The left end plate of a welded tilting cradle passes the tilt torque into it. Datum: tilt axis, y rearwards, z up, table level.

It is welded between the front and rear walls (y −125.5 to 425.5, lower edges at z −20) and under a deck at z 194.

Outside: a toothed sector with a flat top at z 82. It has M16 threads at y −92, 100 and 200, each at z 8 and 58, and 16 mm pins at y −92 and 200, z 33.

Inside: the flange, 112 across, of a 60 mm trunnion that passes through. Its six M10 screws sit on an 86 circle, the first at 30°. The sector alone must locate the trunnion.

Torque is 9.2 kN m in work and 14.5 at the drive's limit. Both faces must be true after welding. 60 a year.

Welding will distort the plate, so it starts thick and is finished afterwards. I plasma-cut it from 25.4 mm S235, weld it into the cradle, then bore, face, drill and tap it there.

The body is 551 × 214 and fills the space between walls and deck. The trunnion's flange would hang below its lower edge, so a lobe of 70 radius, blended in by 20 mm fillets, carries it.

Facing takes 1.4 off the outside, up to z 86, which is 4 above the sector. A spot face of 116 does the same for the flange inside.

The bore is 61, clear of the 60 mm trunnion, so that the sector's bore alone sets its place. The six M16 screws pass through 17.5 holes. The two pin holes are 16, and carry the torque if the screws slip. Three 9 mm holes hold the plate for machining.

CAD program (CadQuery, mm):

```python
"""Sector cheek."""

import cadquery as cq

T10 = 9.53
T25 = 25.4
T32 = 31.75
THREADS = {3: (0.5, 3.4, 5.5, 2.5), 4: (0.7, 4.5, 7, 3), 6: (1, 6.6, 10, 5), 8: (1.25, 9, 13, 6), 10: (1.5, 11, 16, 8), 12: (1.75, 13.5, 18, 10), 16: (2, 17.5, 24, 14)}
LEAD_IN = 1
SKIM = 1.4
TOOLING_D = 9  # holes by which a plate is held
TABLE_Y = 150  # table axis behind the tilt axis
FACE_Z = 335  # table face above the tilt axis
SECTOR_TOP = 82  # the flat ends in the root between two teeth
SECTOR_COLUMNS, SECTOR_ROWS = (-92, 100, 200), (8, 58)
SECTOR_BOLTS = [(y, z) for y in SECTOR_COLUMNS for z in SECTOR_ROWS]
SECTOR_PINS = [(y, sum(SECTOR_ROWS) / 2) for y in SECTOR_COLUMNS[::2]]  # one on each side of the trunnion
SECTOR_PIN_D = 16
CRADLE_FRONT = -135
CRADLE_BOTTOM = -20
CRADLE_REAR = 2 * TABLE_Y - CRADLE_FRONT
CRADLE_IN = CRADLE_REAR - CRADLE_FRONT - 2 * T10
LOBE_R = 70
CHEEK_FACED, CHEEK_HOLES = SECTOR_TOP + 4, [(y, 150) for y in (-80, 150, 380)]  # the left cheek is faced for the sector up to CHEEK_FACED
SPOT_FACE_D, CHEEK_CLEAR = 116, 61  # the sector's bore alone locates the left trunnion, which passes clear through its cheek
PIN_PCD = 86
PIN_SCREWS = 6
TABLE_T = 35
HUB_T = 12
RING_H = 70
HUB_Z = FACE_Z - TABLE_T - HUB_T
RING_Z = HUB_Z - RING_H
RECESS = 8
SEAT_TOP = RING_Z + RECESS
DECK_Z = SEAT_TOP - T32
CRADLE_H = DECK_Z - CRADLE_BOTTOM

CHEEK_FRONT = CRADLE_FRONT + T10

# In the cradle's y and z.
cheek = (
    cq.Workplane("XY", origin=(CHEEK_FRONT, CRADLE_BOTTOM, 0))
    .box(CRADLE_IN, CRADLE_H, T25, centered=False)
    .union(cq.Workplane("XY").circle(LOBE_R).extrude(T25))
    .edges("|Z")
    .filter(lambda e: abs(e.Center().x) < LOBE_R)
    .fillet(20)
)

cheek = (
    cheek.faces(">Z")
    .workplane(origin=(0, 0, 0))
    .pushPoints([(0, 0)])
    .cboreHole(CHEEK_CLEAR, SPOT_FACE_D, SKIM)
    .polarArray(PIN_PCD / 2, 30, 360, PIN_SCREWS)
    .hole(10)
    .pushPoints(CHEEK_HOLES)
    .hole(TOOLING_D)
    .pushPoints(SECTOR_BOLTS)
    .hole(THREADS[16][1])
    .pushPoints(SECTOR_PINS)
    .hole(SECTOR_PIN_D)
)

# the mouth of the bore, in the spot face
cheek = (
    cheek.edges("%CIRCLE")
    .filter(lambda e: abs(e.radius() - CHEEK_CLEAR / 2) < 0.01 and e.Center().z > T25 / 2)
    .chamfer(LEAD_IN)
)

facing = cq.Workplane("XY", origin=(CRADLE_FRONT, -LOBE_R - 1, 0)).box(
    CRADLE_REAR - CRADLE_FRONT, CHEEK_FACED + LOBE_R + 1, SKIM, centered=False
)

result = cheek.cut(facing)
```
